- Turns a key's rotation into the sinking of a collar, inside a padlock.
- Datum: its axis; z = 0 at the shoulder where the case's bore changes.
- Above the shoulder the bore is 7.85 mm, to z 8.7. Below, to z -2.6, it is 5.65 mm in the back half and 7.85 mm in the front half. The step between the halves offers two stop faces, 180° apart.
- Below it, a key plug ends in a tang 1.6 mm thick and 5.0 mm wide, up to z -0.6. With the lock closed, its width runs from front to back.
- Beside it, the collar's follower pin, 2.2 mm in diameter, points at the axis and reaches in to radius 2.6. It lies in the plane of the stop faces, on the right seen from the front. It can't turn. Its centre is at z 5.9 with the lock closed, and must be drawn down at least 3 mm.
- The key turns 150°, clockwise seen from above, with up to 0.2 N m.
- With the lock closed, 100 N down on the pin must not turn the cam.
- Greased. 500,000 a year.

The pin has to move along the axis of rotation, so this is a barrel cam: 7.6 mm in diameter, 8.5 mm high, with a groove round a solid 4.8 mm core. The pin's tip clears the core by 0.2 mm.

The groove slopes 3.5 mm over 4.1 mm of width, about 40°. The pin has 0.2 mm of play in it, the pull lifts the cam 0.2 mm to the top of its bore, and the drafts take nearly 0.1 mm, so it draws the pin down 3.0 mm. That is the bare need, with nothing left for casting error: before the cam is made, the groove's upper flank must come down by 0.1 mm at its low end, for a draw of 3.1 mm. That leaves the pin 0.1 mm of play there, besides what the draft opens, and the cam keeps its own play in the bore. The groove is level at both ends but for its 2° of draft, so a push on the closed lock finds only that slope to turn the cam. Greased metal, with friction of about 0.1, holds up to nearly 6°.

A zinc die in two halves forms it. The flanks run straight across and open from the parting with 2° of draft, so no slide or unscrewing core is needed.

The foot is 5.4 mm in diameter, with a slot of 1.75 mm for the tang. A lug on it spans 30° and sweeps the front half of the case, which leaves the key its 150°. At 0.2 N m the lug meets its stop with about 200 / 3.3 = 60 N.

The model, in FreeCAD:

```python
"""Cam. The groove is level at both ends; its flanks, and the slot in the foot, open from the parting along y"""

import math

import FreeCAD as App
import Part
from FreeCAD import Vector

PLAY = 0.2
END_PLAY = 0.15
DRAFT = 1
POCKET_DRAFT = 2
PLUG_D = 8
PLUG_TOP = 12
TANG_T = 1.6
CAM_D, CAM_CORE_D, CAM_H, FOOT_D, FOOT_H, CAM_LAND = 7.6, 4.8, 8.5, 5.4, 2.6, 1.5
KEY_TURN, STROKE, PIN_D = 150, 3.5, 2.2
RAMP_X, RAMP_EASE = (-1, 3.1), 1.3  # the groove's lower flank, and how far the upper one stands back
CAM_Z = PLUG_TOP + PLAY + FOOT_H
PIN_Z = CAM_Z + CAM_H - CAM_LAND - PIN_D / 2


def drafted_ends(z0, z1):
    """Trims a piece that is cast on its side: its ends fall away from the parting."""
    fall = PLUG_D * math.tan(math.radians(DRAFT))
    outline = [
        (0, z0), (PLUG_D, z0 + fall), (PLUG_D, z1 - fall),
        (0, z1), (-PLUG_D, z1 - fall), (-PLUG_D, z0 + fall),
    ]
    wire = Part.makePolygon([Vector(-PLUG_D, y, z) for y, z in outline + outline[:1]])
    return Part.Face(wire).extrude(Vector(2 * PLUG_D, 0, 0))


def drafted_pocket(profile, depth):
    """A pocket that opens both ways from the parting; profile(grow) gives its outline, grown by that much."""
    mouth = profile(depth * math.tan(math.radians(POCKET_DRAFT)))
    sections = [(depth, mouth), (0, profile(0)), (-depth, mouth)]
    wires = [
        Part.makePolygon([Vector(x, y, z) for x, z in points + points[:1]])
        for y, points in sections
    ]
    return Part.makeLoft(wires, True, True)


def cylinder(d, z0, z1):
    """A cylinder about the cam's axis, its seam turned to the middle of the stop lug."""
    shape = Part.makeCylinder(d / 2, z1 - z0, Vector(0, 0, z0))
    return shape.rotated(Vector(0, 0, 0), Vector(0, 0, 1), (KEY_TURN - 180) / 2)


r, high = CAM_D / 2, PIN_Z - PIN_D / 2 - CAM_Z


def groove(grow):
    lower = [(-CAM_D, high - STROKE), (RAMP_X[0], high - STROKE), (RAMP_X[1], high), (CAM_D, high)]
    upper = [(x - RAMP_EASE, z + PIN_D + PLAY) for x, z in reversed(lower)]
    # a flank keeps its shape as it moves out, so its corners all shift alike
    shift = grow * math.tan(math.atan2(STROKE, RAMP_X[1] - RAMP_X[0]) / 2)
    return [(x + shift, z - grow) for x, z in lower] + [(x - shift, z + grow) for x, z in upper]


def tang_slot(grow):
    x = (TANG_T + END_PLAY) / 2 + grow
    bottom, top = -PLAY - FOOT_H - grow, -PLAY + grow
    return [(-x, bottom), (x, bottom), (x, top), (-x, top)]


# the full round, from the end of the foot to the top of the cam
cam = cylinder(CAM_D, -FOOT_H - 1, CAM_H + 1).common(drafted_ends(-FOOT_H, CAM_H))
cam = cam.cut(drafted_pocket(groove, CAM_D).cut(cylinder(CAM_CORE_D, 0, CAM_H)))

foot = cylinder(FOOT_D, -FOOT_H - 1, PLAY)

# the stop lug, a wedge that reaches out past the round
turn = math.radians(KEY_TURN - 180)
corner = Vector(0, 0, -FOOT_H - 1)
lug = Part.Face(Part.makePolygon([
    corner,
    corner + Vector(CAM_D, 0, 0),
    corner + Vector(CAM_D * math.cos(turn), CAM_D * math.sin(turn), 0),
    corner,
])).extrude(Vector(0, 0, FOOT_H + 1 + PLAY))

# below the cam, only the foot and the lug remain of the round
cam = cam.common(drafted_ends(0, CAM_H + 1).fuse(foot.fuse(lug)))
cam = cam.cut(drafted_pocket(tang_slot, r))

result = cam
Part.show(result)
```
